Fan inlet guard for a rental motor, 2,000 a year.

Background: a cooling fan draws air through the motor's flat rear wall. The motor gets knocked in transport, and people work beside it.

Requirements, measured from the wall's outer face:
- Cover an inlet 142 mm across. The blades turn about 7 mm inside the face.
- Use the fan's own four M4 screws, at 81 mm radius on the diagonals.
- Keep out a 12 mm test finger.
- Don't throttle the air: the channels downstream have 5,200 mm² of open area. The fan's hub, 66 mm across, takes no air in the middle.
- Indoor dust and damp.

A wire guard would do the job but bends when something hits it. This one is a flat plate of 2.5 mm mild steel, laser cut and powder coated, with no tooling to pay for.

Five rings of curved slots, each 6 mm wide, let the air in; half the width of the test finger keeps it out. Together they open about 7,600 mm². Leaving out the innermost ring, most of which lies over the hub, about 6,800 mm² remains, still more than the 5,200 mm² downstream. The centre stays solid to radius 28 mm, where the hub blocks the air anyway.

Webs of 3 mm separate the slots. Four spokes, 12 mm wide, tie them together, so a knock is carried out to the rim. The disc's radius is 76 mm, 5 mm more than the inlet's, so the rim rests on the wall. Four round lugs reach out to the fan screws, and the guard needs no fasteners of its own.

The model, in build123d:

```python
"""Guard."""

from math import cos, radians, sin
from build123d import *

FAN_SCREW_R = 81
GUARD_T, GUARD_R, GUARD_LUG_R, GUARD_SLOT_W, GUARD_SPOKE = 2.5, 76, 7, 6, 12
GUARD_RINGS = (31, 40, 49, 58, 67)
CLEARANCE = {3: 3.4, 4: 4.5, 5: 5.5, 6: 6.6, 8: 9}


def polar(r, angle):
    return r * cos(radians(angle)), r * sin(radians(angle))


def ring_of(r, count, start=0):
    return [polar(r, start + 360 * k / count) for k in range(count)]


FAN_SCREWS = ring_of(FAN_SCREW_R, 4, 45)


def lug_pair(lug_at, lug_r, turn):
    """Two round-ended lugs, opposite each other."""
    with BuildSketch() as outline:
        SlotCenterToCenter(2 * lug_at, 2 * lug_r, rotation=turn)
    return outline.sketch


def lugged_disc(r, lug_at, lug_r, start=0):
    """A disc with four round-ended lugs."""
    with BuildSketch() as outline:
        Circle(r)
        for turn in (start, start + 90):
            add(lug_pair(lug_at, lug_r, turn))
    return outline.sketch


with BuildPart() as guard:
    with BuildSketch():
        add(lugged_disc(GUARD_R, FAN_SCREW_R, GUARD_LUG_R, 45))
        with Locations(*FAN_SCREWS):
            Circle(CLEARANCE[4] / 2, mode=Mode.SUBTRACT)
        for r in GUARD_RINGS:
            sweep_angle = 90 - (GUARD_SPOKE + GUARD_SLOT_W) / radians(r)
            with PolarLocations(0, 4):
                SlotArc(Edge.make_circle(r, start_angle=-sweep_angle / 2, end_angle=sweep_angle / 2), GUARD_SLOT_W, mode=Mode.SUBTRACT)
    extrude(amount=GUARD_T)

result = guard.part
```
